- Seals a motor's cast power box to the flat plate under it, against oil, dust and water jets (IP65), up to about 100 °C.
- Datum: middle of the box's base, 64 x 70 mm with 4 mm corners; y points to the rear.
- The box stands on four bare metal feet, 9 mm square, at its corners. They leave a gap of 0.8 mm and must touch the plate, since they carry the earth. The M5 screws pass through them.
- The plate's opening is 32 x 44 mm, its middle at y = -2. Leads pass through it. Four sunk screw heads, in seats 9.4 mm wide, lie 0.2 mm below its face at (±22, ±19).
- The box is hollow: its room reaches x = ±19.8 mm beside the front feet and y = -31.8 mm in front.
- 2,000 a year.

The feet set the gap, so only the sheet's thickness sets the squeeze: 1 mm pressed to 0.8 mm is 20%, enough for flat nitrile, which also stands oil. I cut it on a steel-rule die.

The outline is that of the base, less a 9.3 mm square at each corner. That leaves 0.3 mm round every foot, so rubber can't creep under the metal and break the earth. It also takes the screws outside the seal, and the gasket has no screw holes.

The opening copies the plate's, with 5 mm corners, so no edge hangs over the leads' way. The seal proper is only as wide as the box's rim: 3.2 mm in front, and 2.9 mm between the room and the front feet. On the plate's side 2.1 mm is left between the sunk heads and the corner notches. Those are the places to watch in the water test.

The part in OpenSCAD (millimetres):

```openscad
// Box gasket.

$fn = 96;

GASKET_T = 1;
OPENING_W = 32;
OPENING_L = 44;
OPENING_Y = -2;
OPENING_R = 5;
BASE_W = 64;
BASE_L = 70;
FOOT_W = 9;
LAND_PLAY = 0.3;  // bare feet at the corners reach through the gasket to the adapter plate: they earth the box and set the squeeze

module rounded(width, length, radius) {
    offset(r = radius)
        square([width - 2 * radius, length - 2 * radius], center = true);
}

// The four corners of the box's base.
module box_feet(width) {
    for (sx = [-1, 1], sy = [-1, 1])
        translate([sx * BASE_W / 2, sy * BASE_L / 2])
            square(2 * width, center = true);
}

module outside() {
    difference() {
        square([BASE_W, BASE_L], center = true);
        box_feet(FOOT_W + LAND_PLAY);
    }
}

module opening() {
    translate([0, OPENING_Y])
        rounded(OPENING_W, OPENING_L, OPENING_R);
}

linear_extrude(height = GASKET_T)
    difference() {
        outside();
        opening();
    }
```
